Under a levitated pump rotor, one piece holds the emergency ball bearing, four position sensors and the axial magnets. Heights are from its lower face. At 14 mm it meets the base, which has a 96 mm bore and four M4 threads on a 108 mm circle; a magnet core with eight poles fills that bore from 18 mm up, and its coils, within 80 mm across, hang down to 14.5 mm. The bearing, 15 × 24 × 5, lies flush below. An axial magnet, 90 mm across with a 22 mm bore, is screwed against the lower face by four M4 on an 81 mm circle and pulls 78 N. Four M5 × 0.5 sensors, 20 mm long, read an 18 mm spindle at 10 mm height with 0.5 mm gap. A wiring ring of 92 mm bore, 1.5 mm thick, and two terminal blocks, each on two M3 screws 14 mm apart, 51 mm out, also hang below. It works in vacuum; 400 a year.

Bearing, sensors and base must share one axis, so I turn all the seats from 6061-T6 in line, then drill and tap.

The plate is 118 mm across and 14 mm thick. A lip 3.5 mm high enters the base's 96 mm bore and centres it, stopping 0.5 mm below the core. The bearing's seat is 0.018 mm tight and 5 mm deep, against a ledge 1.5 mm thick; the axial magnet closes it from below.

The sensors decide the thickness. Each has a radial hole at 10 mm height: a 6 mm way, 36 mm deep, lets the sensor and its lead in from outside, and the last 9 mm are threaded M5 × 0.5. One millimetre of plate remains above the way.

Round the lower face a 1.5 mm step, 91.7 mm across, centres the wiring ring. The base's screws pass through the plate, while those of the axial magnet and terminal blocks find threads in it.

The part in OpenSCAD (millimetres):

```openscad
// Bearing plate.

$fn = 96;

PLAY = 0.06;
RACE_FIT = 0.018;
EDGE = 0.5;
LOW_BEARING = [15, 24, 5];
CORE_D = 96;
POLES = 8;
PLATE_D = 118;
PLATE_T = 14;
PLATE_LIP_BORE = 88;
PLATE_LIP_H = 3.5;
PLATE_CIRCLE = 108;
PLATE_BORE = 28;
PLATE_LEDGE = 1.5;
PROBES = [for (i = [0:3]) 90 * i + 180 / POLES];  // each under a pair of the magnet core's poles, and none at 90 degrees, where the main wires come down past the rim
PROBE_H = 10;
PROBE_WAY_D = 6;
PROBE_WAY_L = 36;
PROBE_D = 5;
YOKE_BORE = 22;
YOKE_CIRCLE = 81;
LACING_BORE = 92;
LACING_T = 1.5;
BLOCKS = [157.5, 337.5];  // sensor block, magnet block
BLOCK_R = 51;
BLOCK_SCREWS = 14;
CLEAR_4 = 4.5;  // clearance hole for an M4 screw

race_d = LOW_BEARING[1] - RACE_FIT;
race_w = LOW_BEARING[2];
lip = PLATE_T + PLATE_LIP_H;
eps = 0.1;

// The point at a distance from p on the way to q.
function toward(p, q, distance) = p + distance * (q - p) / norm(q - p);

// Half section of a round piece from corners [diameter, height]; a third number is a chamfer.
module section(corners) {
    n = len(corners);
    points = [for (c = corners) [c[0] / 2, c[1]]];
    polygon([
        for (i = [0:n - 1])
            each (len(corners[i]) == 3
                ? [toward(points[i], points[(i + n - 1) % n], corners[i][2]),
                   toward(points[i], points[(i + 1) % n], corners[i][2])]
                : [points[i]])
    ]);
}

// A place on the side of the plate, its z axis pointing outward.
module radial(angle, r, z) {
    rotate(angle) translate([r, 0, z]) rotate([0, 90, 0]) children();
}

// Four screws on a circle, between the axes.
module screw_square(circle) {
    for (i = [0:3])
        rotate(45 + 90 * i) translate([circle / 2, 0, 0]) children();
}

// Two screws for each terminal block.
module block_screws() {
    for (angle = BLOCKS, side = [-1, 1])
        rotate(angle) translate([BLOCK_R, side * BLOCK_SCREWS / 2, 0]) children();
}

module hole(d) {
    translate([0, 0, -eps]) cylinder(d = d, h = lip + 2 * eps);
}

// Way for a probe and its lead, from the rim into the bore.
module probe_way() {
    translate([0, 0, -PROBE_WAY_L]) cylinder(d = PROBE_WAY_D, h = PROBE_WAY_L + 1);
    translate([0, 0, -PLATE_D / 2]) cylinder(d = PROBE_D, h = PLATE_D / 2 - PROBE_WAY_L + eps);
}

difference() {
    rotate_extrude($fn = 192)
        section([
            [race_d, 0, 0.3],
            [LACING_BORE - 0.3, 0, EDGE],
            [LACING_BORE - 0.3, LACING_T],
            [PLATE_D, LACING_T, EDGE],
            [PLATE_D, PLATE_T, EDGE],
            [CORE_D - PLAY / 2, PLATE_T],
            [CORE_D - PLAY / 2, lip, EDGE],
            [PLATE_LIP_BORE, lip],
            [PLATE_LIP_BORE, PLATE_T],
            [PLATE_BORE, PLATE_T],
            [PLATE_BORE, race_w + PLATE_LEDGE],
            [YOKE_BORE, race_w + PLATE_LEDGE],
            [YOKE_BORE, race_w],
            [race_d, race_w]
        ]);
    screw_square(PLATE_CIRCLE) hole(CLEAR_4);
    screw_square(YOKE_CIRCLE) hole(4);
    block_screws() hole(3);
    for (angle = PROBES)
        radial(angle, PLATE_D / 2, PROBE_H) probe_way();
}
```
